Inside a sealed laser head, two mirrors and a doubling crystal must each be tipped by fractions of a milliradian and then stay put. Each needs a small carrier in front of a fixed upright; one design should serve all three.

- The upright stands 1.5 mm behind the carrier. Three fine screws push on the carrier's back and three M3 screws pull it. All are 11.5 mm from the beam axis, 16° to either side of three directions 120° apart.
- The pull screws reach 4.5 mm past the carrier's back.
- The mirrors are 12.7 mm across and 3 mm thick, and at least 8 mm must stay clear for the beam.
- For the crystal, a cooler 15 mm square is bonded to the front instead.
- The floor is 25 mm below the axis.
- Dust and loose chips would ruin the optics. 900 a year.

Tilt comes from the screws, so the carrier only has to be flat, stiff and small. A square of 30 × 30 × 6 mm in 6061 takes all six screw points and stays 10 mm off the floor.

The pull screws need thread: three M3 holes run right through, and the 4.5 mm of engagement is one and a half diameters. The push screws bear on the plain back face.

The mirror sits in a recess 12.8 mm across and 3 mm deep, cut from the back, so its rear lies flush and can't touch the upright. It rests on a ring 1.85 mm wide round a 9 mm bore. The front stays flat for the crystal's cooler, which lets one part serve all three places.

Seat and threads are milled in the same set-up, so the mirror starts square to its screws. The outer corners have radius 5.

The part in FreeCAD (millimetres):

```python
"""Optic cell.

The origin is on the floor, 25 below the beam axis and midway through the upright, which is 10 thick.
The carrier's back is at y = 6.5 and its front looks toward +y.
"""

import FreeCAD as App
import Part
from FreeCAD import Vector

Y = Vector(0, 1, 0)
Z = Vector(0, 0, 1)

BEAM_Z = 772
BENCH_Z = 732
BEAM_H = BEAM_Z - BENCH_Z
HEAD_FLOOR = 15
OPTIC_D, OPTIC_T, APERTURE, OPTIC_H = 12.7, 3, 9, BEAM_H - HEAD_FLOOR
MOUNT_T = 10
CELL_GAP = 1.5
CELL = 30
CELL_T = 6
CELL_FACE = MOUNT_T / 2 + CELL_GAP
PULL_AT = [Z * OPTIC_H + App.Rotation(Y, a - 16).multVec(Z * 11.5) for a in range(0, 360, 120)]


p = Part.makeBox(CELL, CELL_T, CELL, Vector(-CELL / 2, CELL_FACE, OPTIC_H - CELL / 2))
p = p.makeFillet(5, [e for e in p.Edges if e.BoundBox.YLength > CELL_T / 2])

optic_at = Vector(0, CELL_FACE, OPTIC_H)
holes = [
    Part.makeCylinder(APERTURE / 2, CELL_T, optic_at, Y),
    Part.makeCylinder((OPTIC_D + 0.1) / 2, OPTIC_T, optic_at, Y),
]
holes += [Part.makeCylinder(3 / 2, CELL_T, at + Y * CELL_FACE, Y) for at in PULL_AT]
for hole in holes:
    p = p.cut(hole)

result = p.removeSplitter()
Part.show(result)
```
